A free-standing column carries a long arm and must not tip. This part is the top of its base, and also the ballast.

- Mass: at least 380 kg.
- It lies inside a welded frame that is 1,184 mm square inside, with inner corner radii of 32 mm, and is welded to it.
- The column's foot plate, 580 mm square and 20 thick, sits on top. Four M16 bolts, 50 mm long under the head and with 3 mm washers, hold it at x and y = ±255 mm from the centre. There is no access to nuts from below.
- Four bosses of 40 mm for levelling feet are welded underneath at x and y = ±550 mm.
- The column brings an overturning moment of 2.8 kN m.
- Wet floor, spray and grit.
- 20 a year.

Weight is the main demand, and the frame fixes the outline, so thickness is what I can choose. A plate 1,180 mm square and 40 thick weighs 1.18² x 0.04 x 7,850 = 437 kg. S235 is enough, welds readily to frame and bosses, and is painted against the wet.

The outline leaves 2 mm to the frame on each side, and its corners have a radius of 30 mm to follow the frame's.

At 40 mm the plate is flame-cut. Such a cut holds only about ±2 mm over this length, so a plate drawn with a close 0.15 mm on each side could come out 1.7 mm too big for the frame. With 2 mm drawn, 1 to 3 mm are left on each side, which the weld bridges. The four M16 holes are tapped right through in a jig, so no nuts are needed below. The bolts reach 50 - 3 - 20 = 27 mm into the thread. The overturning moment pulls each of two bolts with about 2.8 kN m / 0.51 m / 2 = 2.7 kN, which is little for an M16.

The part in build123d (millimetres):

```python
"""Deck."""

from collections import namedtuple
from math import radians, tan
from build123d import *

PALLET = 1200
DECK_T = 40
SKIRT_T = 8
SKIRT_R = 40
DECK_GAP = 2  # to the frame on each side, since a flame cut of this length varies by 2 mm either way
BASE_BOLT = 255
SEAT_D = 9
SEAT_RELIEF = 2.5
SEAT_SLOPE = 2 * tan(radians(30))
PITCH = {4: 0.7, 5: 0.8, 6: 1, 8: 1.25, 10: 1.5, 12: 1.75, 16: 2, 20: 2.5}
DOWN = (0, 0, -1)


def corners(x, y):
    return [(x, y), (-x, y), (-x, -y), (x, -y)]


def outline(points, plane=Plane.XY):
    """A closed sketch through (x, y) or (x, y, corner radius)."""
    with BuildSketch(plane) as sketch:
        Polygon(*[p[:2] for p in points], align=None)
        for x, y, *radius in points:
            if radius and radius[0]:
                fillet(sketch.vertices().sort_by_distance((x, y, 0))[0], radius[0])
    return sketch.sketch


def window(x, y, width, height, radius, plane=Plane.XY):
    return outline([(x + u, y + v, radius) for u, v in corners(width / 2, height / 2)], plane)


Bore = namedtuple("Bore", "at along d depth blind pitch sink reamed seat", defaults=(False, 0, 0, False, 0))


def tapped(points, way, size, depth, blind=False):
    d, pitch = size if isinstance(size, tuple) else (size, PITCH[size])
    return [Bore(tuple(p), way, d, depth, blind, pitch) for p in points]


def cone_at(d, screwed):
    """For holes with a conical seat, of which this part has none: how deep the cone has the diameter d."""
    return screwed + SEAT_RELIEF + (SEAT_D - d) / SEAT_SLOPE


def core_size(bore):
    return round((bore.d - bore.pitch) * 20) / 20


def drill(bores):
    """Cuts holes into the part being built. A blind thread is drilled three pitches deeper, and ends in the drill's point."""
    for bore in bores:
        mouth = [(bore.sink, 0), (bore.d, (bore.sink - bore.d) / 2)] if bore.sink else [(bore.d, 0)]
        foot = [(bore.d, bore.depth), (0, bore.depth)]
        if bore.seat:
            floor = cone_at(bore.seat, bore.depth)
            foot = foot[:1] + [(core_size(bore), bore.depth), (core_size(bore), floor), (bore.seat, floor), (0, cone_at(0, bore.depth))]
        elif bore.blind:
            core, depth = core_size(bore), bore.depth + 3 * bore.pitch
            foot = foot[:1] + ([(core, bore.depth), (core, depth)] if bore.pitch else []) + [(0, depth + 0.3 * core)]
        corners_rz = [(d / 2, 0, z) for d, z in [(0, 0), *mouth, *foot]]
        tool = Solid.revolve(Face(Wire.make_polygon(corners_rz)), 360, Axis.Z)
        add(Location(Plane(bore.at, z_dir=bore.along)) * tool, mode=Mode.SUBTRACT)


def plate(sketch, thickness, bores=()):
    with BuildPart() as piece:
        extrude(sketch, thickness)
        drill(bores)
    return piece.part


BASE_BOLTS = corners(BASE_BOLT, BASE_BOLT)
DECK_HOLES = tapped([(x, y, DECK_T) for x, y in BASE_BOLTS], DOWN, 16, DECK_T)

inset = SKIRT_T + DECK_GAP

result = plate(window(0, 0, PALLET - 2 * inset, PALLET - 2 * inset, SKIRT_R - inset), DECK_T, DECK_HOLES)
```
